- Moves four contact bridges 3 mm to the left when a magnet closes, insulates the poles from each other and from the magnet, and shows its position.
- Datum: centre of the product's front; x right, y back, z up. Positions are for open contacts.
- Bridges: 1 mm thick, 25.8 long in z, 4 mm wide at the waist, centred at y 20.2. Left faces at x -16.4, -7.7, 1 and 9.7. They touch after 2 mm and must then yield.
- A spring right of each: 3 mm across, 4.7 long, up to 2.35 N.
- Return spring: 3.2 mm across, at y 25.1, from x -21.6 to -9.6.
- Magnet slot: x 15.2 to 18.6, z ±2.1, y 35 to 45. Pull 25 N at y 40.
- Housing: channel z ±3.8 between poles, chamber z ±13.45, right stop x 20.6. Sliding face behind: y 28.
- Fixed contacts, left of the bridges: z 9.2 to 13.2 above and below the middle, back to y 22.7. Their sockets start at z ±8.1 and end at y 16.9.
- Cover: a separate part, welded to the carrier's front at y 16.2 once bridges and springs are in. It shuts their windows and pockets.
- Window: x 3.3 to 10.9, z ±3, ending at y 3.6.
- 300,000 a year.

One moulding in glass-filled PBT combines slide, insulation and indicator. Small mould slides form the spring bore and the finger's crown.

A 1.25 mm floor plate, 26.6 mm high, slides with 0.15 mm play and screens the contacts from the magnet. On it stands a 7.4 mm high bar. Its four windows are 2.4 mm wide, so a 1 mm bridge can yield 1.3 mm where the stroke asks 1 mm. Pockets beside them hold the springs. Partitions 0.8 to 1.3 mm thick stand between the poles, thinnest at the tips of their outer strips.

The return spring runs in a 7.8 mm deep bore. The finger behind tapers from 4 x 7 to 3 x 3.8 mm before it enters the magnet. Its crown puts the pull at y 40, 5.3 mm from the small section: 25 x 5.3 = 133 N mm, about 28 MPa with the rounded corners.

A stem ends at y 4, behind the window. From it a 1 mm tab reaches y 0.2, where it can be seen and pushed.

CAD program (CadQuery, mm):

```python
"""Carrier."""

from math import radians, tan
import cadquery as cq

WALL, DRAFT, PLAY = 1.2, 0.5, 0.2
PITCH = 8.7
POLES = [PITCH * i for i in (-2, -1, 0, 1)]
FINS = [x + PITCH / 2 for x in POLES]
CHAMBER_Z = 13.45
SOCKET_END = 16.9
STOP_X = 20.6
SPRING_SEAT_X = -21.6
WINDOW_END = 3.6
GAP = 2
LIFT = 1.3
STRIP = 1
SEAT_W = 7.2
LEG_W = 4
LEG_END = 22.7
TIP_T = 0.7
TIP_Y = 20.2
TIP_Z = 11.2
LEG_X, LEG_Z = (PLAY - SEAT_W / 2, PLAY - SEAT_W / 2 + STRIP), (TIP_Z - LEG_W / 2, TIP_Z + LEG_W / 2)
BRIDGE_X = LEG_X[1] + 2 * TIP_T + GAP
WAIST_W = 4
TAB_X, TAB_H, TAB_Y, TAB_RIB = (7.7, 8.7), 5.4, 0.2, 2.2
BAR_H = 7.4
BAR_Y = 16.2
PLATE_Y = (26.6, 27.85)
PLATE_END_H = 18
SLOT_X, POCKET_END, POCKET_H = (BRIDGE_X - 0.05, BRIDGE_X + STRIP + LIFT + 0.05), 6.7, 3.5
BAR_X = (POLES[0], POLES[-1] + POCKET_END + WALL)
RETURN_Y = 25.1
BARRIER_X = (-0.3, 0.65)
PARTITION_H = 15
FINGER_X, FINGER_H, FINGER_END, FINGER_ROOT, FINGER_R = (15.4, 18.4), 3.8, 43.5, (4, 7), 1.3
CROWN_X, CROWN_L, CROWN_H = 18.6, 5, 3.2
STEM_X, STEM_Y = (POCKET_END, PITCH + BRIDGE_X - 0.15), WINDOW_END + 2 * PLAY
MAGNET_Y = 40
STACK = 10
RETURN_SPRING = (0.3, 3.2, 10, 17.5, 12)
RETURN_X = (SPRING_SEAT_X, SPRING_SEAT_X + RETURN_SPRING[-1])


def about(size, middle=0):
    return middle - size / 2, middle + size / 2


def sides(axis, mirror):
    return (1, -1) if axis in mirror else (1,)


def lean(length):
    return length * tan(radians(DRAFT))


def block(x, z, y, at=(0,), mirror=""):
    """A drafted block or pocket over x and z, from its root y[0] to its tip y[1]; repeated at each x of `at` and mirrored in x or z."""
    way = 1 if y[1] > y[0] else -1
    return (
        cq.Workplane(cq.Plane((0, y[0], 0), (1, 0, 0), (0, way, 0)))
        .pushPoints([(a + i * sum(x) / 2, -way * k * sum(z) / 2) for a in at for i in sides("x", mirror) for k in sides("z", mirror)])
        .rect(x[1] - x[0], z[1] - z[0])
        .extrude(abs(y[1] - y[0]), taper=DRAFT)
    )


def finger_section(size):
    return cq.Sketch().rect(*size).vertices("<X").fillet(FINGER_R)


plate, back = PLATE_Y

# Floor plate, bar and flash barriers; between the contacts' sockets these run on to the cover as partitions
carrier = (
    block((BAR_X[0], FINS[-1] + 0.4), about(2 * CHAMBER_Z - 0.3), (plate, back))
    .union(block((0, STOP_X), about(PLATE_END_H), (plate, back)))
    .union(block(BAR_X, about(BAR_H), (plate, BAR_Y)))
    .union(block(BARRIER_X, about(2 * LEG_Z[0] - 1), (plate, SOCKET_END + 0.8), POLES[1:]))
    .union(block((BARRIER_X[0], SLOT_X[0] + lean(plate - BAR_Y)), about(PARTITION_H), (plate, BAR_Y), POLES[1:]))
)

# A window for each bridge and a pocket for its spring
carrier = (
    carrier
    .cut(block(SLOT_X, about(BAR_H + 1), (BAR_Y, TIP_Y + WAIST_W / 2 + PLAY), POLES))
    .cut(block((BRIDGE_X + STRIP, POCKET_END + 0.05), about(POCKET_H), (BAR_Y, TIP_Y + POCKET_H / 2), POLES))
)

# Bore that guides the return spring, and coring
radius, depth = RETURN_SPRING[1] / 2 + 0.15, RETURN_X[1] - BAR_X[0]
bore = cq.Solid.makeCone(radius, radius + lean(depth), depth, cq.Vector(RETURN_X[1], RETURN_Y, 0), cq.Vector(-1, 0, 0))
carrier = (
    carrier
    .cut(cq.Workplane(obj=bore))
    .cut(block((RETURN_X[1] + WALL, BAR_X[1] - 2.5), about(BAR_H - 3), (back, RETURN_Y - radius)))
)

# Braced, tapered finger that stands in the armature's slot; its crown takes the pull on the magnet's axis
root = MAGNET_Y - STACK / 2 - 0.3
middle = sum(FINGER_X) / 2
section = finger_section((FINGER_X[1] - FINGER_X[0], FINGER_H))
foot = (
    cq.Workplane(cq.Plane((middle, back, 0), (1, 0, 0), (0, 1, 0)))
    .placeSketch(finger_section(FINGER_ROOT), section.moved(cq.Location(cq.Vector(0, 0, root - back))))
    .loft()
)
finger = (
    cq.Workplane(cq.Plane((middle, root, 0), (1, 0, 0), (0, 1, 0)))
    .placeSketch(section)
    .extrude(FINGER_END - root, taper=DRAFT)
    .faces(">Y").edges().chamfer(0.7)
)
ends = [(FINGER_X[1] - 0.1, y) for y in about(CROWN_L, MAGNET_Y)]
crown = (
    cq.Workplane("XY")
    .moveTo(*ends[0])
    .threePointArc((CROWN_X, MAGNET_Y), ends[1])
    .close()
    .extrude(CROWN_H / 2, both=True)
)
foot_edges = cq.selectors.BoxSelector(
    (middle - FINGER_ROOT[0] / 2 - 0.1, back - 0.1, -FINGER_ROOT[1] / 2 - 0.1),
    (middle + FINGER_ROOT[0] / 2 + 0.1, back + 0.1, FINGER_ROOT[1] / 2 + 0.1),
    boundingbox=True,
)
carrier = (
    carrier
    .union(block((BAR_X[1] - 0.5, FINGER_X[1] + 1), (FINGER_H / 2 - WALL, FINGER_H / 2), (plate, LEG_END), mirror="z"))
    .union(foot)
    .edges(foot_edges).fillet(0.4)
    .union(finger)
    .union(crown)
)

# Indicator tab
tab = block(TAB_X, about(TAB_H - 0.25), (STEM_Y, TAB_Y)).faces("<Y").edges("|X").chamfer(0.9)
rib = (
    cq.Workplane("XY")
    .polyline([(TAB_X[0] + 0.5, STEM_Y), (TAB_X[0] + 0.5, 0.7), (STEM_X[1] - 0.2, 1.5), (STEM_X[1] - 0.15, STEM_Y)])
    .close()
    .extrude(TAB_RIB / 2, both=True)
)
carrier = (
    carrier
    .union(block((STEM_X[0] + 0.1, STEM_X[1]), about(TAB_H), (BAR_Y, STEM_Y)))
    .union(tab)
    .union(rib)
)

result = carrier
```
